The owner of a bike lock pulls the bolt out and steers it back in by this piece, which also hides the cable joint behind it. From the back face of the bolt's 22.5 mm cup, it fits over a 20.3 mm spigot, 5.5 mm long, which has a groove 0.5 mm deep and 2 mm wide centred near 1.8 mm and two slots, 1.4 mm wide, at 90° and 270° from 3.1 mm on, down to radius 7.9. It then has to clear a 10.8 mm socket ending at 17 mm and let the 8 mm cable out on the axis, within 30 mm of length and no wider than the cup; the hand needs under 20 N, the lock's own pull goes past it, and 300,000 a year will live outdoors.

The cover carries only the hand's pull and has to stretch over the spigot once, so it is moulded in PP, with walls of about 1.3 mm, thinning to about 1 mm over the spigot. Plain PP goes brittle in sunlight, so it has to be a black, UV-stabilised grade.

A 0.5 mm bead near the mouth snaps into the spigot's groove. It has to open by about 0.46 mm on a radius of 10.15, some 4.5%. One side of the bead is a long ramp and the other a 45° face, so it also strips off the mould's core. The bead is broken beside each rib.

Two 1.2 mm ribs run in the spigot's slots, so turning the cover turns the bolt.

Outside, it starts flush with the cup at 22.5 mm and tapers to 13 mm over 27.5 mm. Two opposite scoops narrow it to about 15.6 mm at mid-length, between finger and thumb. The cable leaves through an 8.6 mm hole. That is 0.3 mm clear all round, so rain can get in there.

The model, in CadQuery:

```python
"""Bolt cover. The bolt's handle: a stiff shell, pressed over the spigot until its bead snaps in."""

import math

import cadquery as cq

EXIT_D = 8.6
BEAD, BEAD_W = 0.5, 2  # height and width of the bead
CUP_D = 22.5
CUP_TO = 36
SPIGOT_D = 20.3
SPIGOT_TO = 41.5
BEAD_AT = 37.8
KEY_W, KEY_AT, KEY_FROM = 1.2, 8, 39.2  # two ribs in the cover, which steer the bolt
COVER_L, COVER_END_D, COVER_BAND, COVER_BLEND, COVER_EDGE = 27.5, 13, 7, 15, 0.7
COVER_RIM_L, COVER_RIM_H = 1, 0.1
COVER_WALL = 1.3
GRIP = [(COVER_BAND - 1.5, 11.5), (15, 7.8), (COVER_L + 1, 6)]  # arc of the two scooped grips
GRIP_EDGE = 0.8
DRAFT = 1


def turned(*points):
    """A solid of revolution about Z through points: (radius, z), or (radius, z, rounding)."""
    outline = [point[:2] for point in points]
    section = cq.Sketch().polygon(outline + outline[:1])
    for r, z, rounding in (point for point in points if len(point) == 3):
        section = section.reset().vertices(cq.selectors.NearestToPointSelector((r, z, 0))).fillet(rounding)
    return cq.Workplane("XZ").placeSketch(section.reset()).revolve(360, (0, 0, 0), (0, 1, 0))


def bead(r, z):
    """Points of a bead, or of its groove, on a seat of radius r: a long ramp, a land, and a face at 45 degrees."""
    end = z + BEAD_W / 2
    return [(r, end - BEAD_W), (r - BEAD, z), (r - BEAD, end - BEAD), (r, end)]


def cover_keys():
    """The two ribs under the grips of the bolt cover."""
    length, height = CUP_D / 2 - KEY_AT, 2 * COVER_BAND
    spread = 2 * height * math.tan(math.radians(DRAFT * 0.6))
    return (
        cq.Workplane("XY", origin=(0, KEY_AT + length / 2, KEY_FROM - CUP_TO))
        .rect(KEY_W, length)
        .workplane(offset=height)
        .rect(KEY_W + spread, length + spread)
        .loft(ruled=True)
        .mirror("XZ", union=True)
    )


def grips(inset):
    """The two scoops of the bolt cover, sunk by inset."""
    start, middle, end = [(z, y - inset) for z, y in GRIP]
    return (
        cq.Workplane("ZY")
        .moveTo(*start)
        .threePointArc(middle, end)
        .lineTo(end[0], CUP_D)
        .lineTo(start[0], CUP_D)
        .close()
        .extrude(CUP_D, both=True)
        .mirror("XZ", union=True)
    )


def bolt_cover_room():
    r, seat = SPIGOT_D / 2, SPIGOT_TO - CUP_TO
    room = turned((0, 0), (r + 0.06, 0), *bead(r + 0.04, BEAD_AT - CUP_TO), (r, seat), (r - 0.4, COVER_BAND),
                  (COVER_END_D / 2 - COVER_WALL, COVER_L - 2), (EXIT_D / 2 + 0.05, COVER_L - COVER_WALL),
                  (EXIT_D / 2, COVER_L), (0, COVER_L))
    # the bead is broken before each rib
    gap_l = BEAD_AT + BEAD_W / 2 - CUP_TO
    gaps = (
        cq.Workplane("XY")
        .rect(2 * KEY_W, CUP_D)
        .extrude(gap_l)
        .intersect(cq.Workplane("XY").circle(r + 0.04).extrude(gap_l))
    )
    return room.union(gaps).cut(grips(COVER_WALL)).cut(cover_keys())


r = CUP_D / 2
cover = turned((0, 0), (r, 0), (r, COVER_RIM_L), (r - COVER_RIM_H, COVER_RIM_L), (r - 0.2, COVER_BAND, COVER_BLEND),
               (COVER_END_D / 2, COVER_L), (0, COVER_L))
cover = cover.cut(grips(0))
# the curved outlines of the grips
cover = cover.edges().filter(lambda edge: edge.geomType() not in ("LINE", "CIRCLE")).fillet(GRIP_EDGE)
cover = cover.faces(">Z").edges().fillet(COVER_EDGE)
cover = cover.cut(bolt_cover_room())

result = cover
```
